The fixed core of a drone's outrunner motor. Heights are in mm above its mounting face.
- It stands on a 3 mm pad and is held by four M3 x 8 screws from below, on a 19 mm circle.
- The stator has a 14.04 bore and sits from 8.5 to 20.5. Its coils hang down to about 6, and three wire tails leave sideways at radius 9.5 to 11.5, as low as 4.3.
- A 5 mm shaft runs in two 685 bearings (5 x 11 x 5). Its collar rests on the upper one at 20.5; a washer and a screw head need 3 mm below the lower one.
- The shaft must slide out by hand, while the bearings stay.
- Loads: 25 N of upward pull on the shaft, 0.43 N·m of torque.
- The rotating bell starts at 7.5.
- 2,000 a year, used in dry air.

Everything here shares one axis, so the part is turned from 6061 bar and only then milled and tapped.

A 14 mm tube carries the stator, which is bonded on and rests on a 15.5 mm shoulder at 8.5 mm. Each bearing seat is open to its own end and bored to 10.99 mm, which grips the outer ring and leaves the shaft free to slide. Between the seats the bore narrows to 9.5 mm. The upward pull passes through the lower bearing into this shoulder, so thrust doesn't rely on the press fit. The lower bearing starts 3 mm up and leaves the room for washer and screw.

The foot is 30 mm across and 5 mm thick, below the coils, and an M3 x 8 screw ends flush with its top. At peak torque each screw sees only 0.43 / 0.0095 / 4 = 11 N sideways. Four scallops lighten the foot, and the wire tails dip into one of them.

CAD program (OpenSCAD, mm):

```openscad
// Motor base.

$fn = 96;
eps = 0.01;

MOTOR_PCD = 19;
FOOT_D = 30;
FOOT_H = 5;
FOOT_BEVEL = 2.5;
SCALLOP_D = 16;
SCALLOP_AT = 16.5;
SEAT_D = 15.5;
TUBE_D = 14;
TUBE_BORE = 9.5;
STATOR_H = 12;
STATOR_Z = 8.5;
STATOR_TOP = STATOR_Z + STATOR_H;
BEARING_H = 5;
BEARING_Z = [3, STATOR_TOP - BEARING_H];
BEARING_SEAT = 10.99;
LEAD_IN = 0.3;
MOTOR_HOLE_D = 3;

// The half section of the base, from its [radius, height] corners.
BASE_OUTSIDE = [
    [TUBE_D / 2 - LEAD_IN, STATOR_TOP],
    [TUBE_D / 2, STATOR_TOP - LEAD_IN],
    [TUBE_D / 2, STATOR_Z],
    [SEAT_D / 2, STATOR_Z],
    [SEAT_D / 2, FOOT_H],
    [FOOT_D / 2 - FOOT_BEVEL, FOOT_H],
    [FOOT_D / 2, FOOT_H - FOOT_BEVEL],
    [FOOT_D / 2, 0]
];
BASE_LOWER_SEAT = [
    [BEARING_SEAT / 2 + LEAD_IN, 0],
    [BEARING_SEAT / 2, LEAD_IN],
    [BEARING_SEAT / 2, BEARING_Z[0] + BEARING_H],
    [TUBE_BORE / 2, BEARING_Z[0] + BEARING_H]
];
BASE_UPPER_SEAT = [
    [TUBE_BORE / 2, BEARING_Z[1]],
    [BEARING_SEAT / 2, BEARING_Z[1]],
    [BEARING_SEAT / 2, STATOR_TOP - LEAD_IN],
    [BEARING_SEAT / 2 + LEAD_IN, STATOR_TOP]
];

module base() {
    difference() {
        rotate_extrude()
            polygon(concat(BASE_OUTSIDE, BASE_LOWER_SEAT, BASE_UPPER_SEAT));

        for (a = [0 : 90 : 270])
            rotate(a)
                translate([SCALLOP_AT, 0, -eps])
                    cylinder(d = SCALLOP_D, h = FOOT_H + 2 * eps);

        for (a = [45 : 90 : 315])
            rotate(a)
                translate([MOTOR_PCD / 2, 0, -eps])
                    cylinder(d = MOTOR_HOLE_D, h = FOOT_H + 2 * eps);
    }
}

base();
```
